- Carries a track's drive sprocket on its shaft.
- Datum: the track's middle plane; outward is positive.
- Shaft: 30 mm, ending at +25, with an M10 thread in its end. A key, 8 wide and 70 long, lies from -51 to +19; its top stands 18 mm from the axis.
- The hub's inner end bears on a bearing ring, 39.7 mm outside, at -59.8.
- An end plate, 35 x 6 mm, and a screw head, 16 x 10 mm, clamp the hub. Nothing may stand out beyond +50.
- Two 3 mm sprocket plates are welded on, with outer faces at -50 and +50.
- Loads: 230 N m of torque, 5,800 N across the shaft.
- Mud and water. 50 a year.

Everything hangs on two faces and a keyway. The hub runs from the bearing ring at -59.8 to +50. A pocket of 36 mm sinks the end plate and screw, leaving 8 mm over the screw's head. Its floor lies at +26, 1 mm beyond the shaft's end, so the screw clamps the hub and not the shaft.

The torque puts 230 / 0.015 = 15.3 kN on the key. Its straight length of 62 mm and 3 mm of depth in the hub give 82 MPa, comfortable for S355, which also welds well.

Outside, the hub is 52 mm between the plates and 46 mm under them. The steps at -47 and +47 set the plates' distance without a jig. At 46 mm, 4.7 mm of steel still covers the keyway.

It is turned from bar. Bore and keyway are finished in the welded sprocket, so they run true after the heat.

The part in FreeCAD (millimetres):

```python
"""Sprocket hub."""

import FreeCAD as App
import Part
from FreeCAD import Vector

TRACK_Y = 430
DISC_T, DISC_OUT = 3, 50  # the sprocket plates' thickness, and their outer faces from the track's middle
TOP_HALF = 320
OUTER_UCF = dict(bore=30, height=40.2)
HANGER_T = 10
HANGER_Y = TOP_HALF + HANGER_T
SHAFT_Y1 = 455
DRIVE_HUB_D, DRIVE_SEAT_D, DRIVE_POCKET_D = 52, 46, 36
DRIVE_HUB_IN, POCKET_Z = TRACK_Y - HANGER_Y - OUTER_UCF["height"], SHAFT_Y1 + 1 - TRACK_Y
KEY_W = 8
KEY_TOP = 18.3


def half_section(*points):
    """Half of a round piece, as (radius, z) corners."""
    corners = [Vector(r, 0, z) for r, z in points]
    return Part.Face(Part.makePolygon(corners + corners[:1]))


bore, pocket, seat, step = OUTER_UCF["bore"] / 2, DRIVE_POCKET_D / 2, DRIVE_SEAT_D / 2, DISC_OUT - DISC_T
hub = half_section((bore + 1, -DRIVE_HUB_IN), (seat - 0.5, -DRIVE_HUB_IN), (seat, 0.5 - DRIVE_HUB_IN), (seat, -step), (DRIVE_HUB_D / 2, -step), (DRIVE_HUB_D / 2, step),
                   (seat, step), (seat, DISC_OUT - 0.5), (seat - 0.5, DISC_OUT), (pocket + 0.5, DISC_OUT), (pocket, DISC_OUT - 0.5), (pocket, POCKET_Z), (bore, POCKET_Z),
                   (bore, 1 - DRIVE_HUB_IN)).revolve(Vector(0, 0, 0), Vector(0, 0, 1), 360)
hub = hub.cut(Part.makeBox(KEY_TOP, KEY_W, 2 * DRIVE_HUB_IN, Vector(0, -KEY_W / 2, -DRIVE_HUB_IN)))

result = hub
Part.show(result)
```
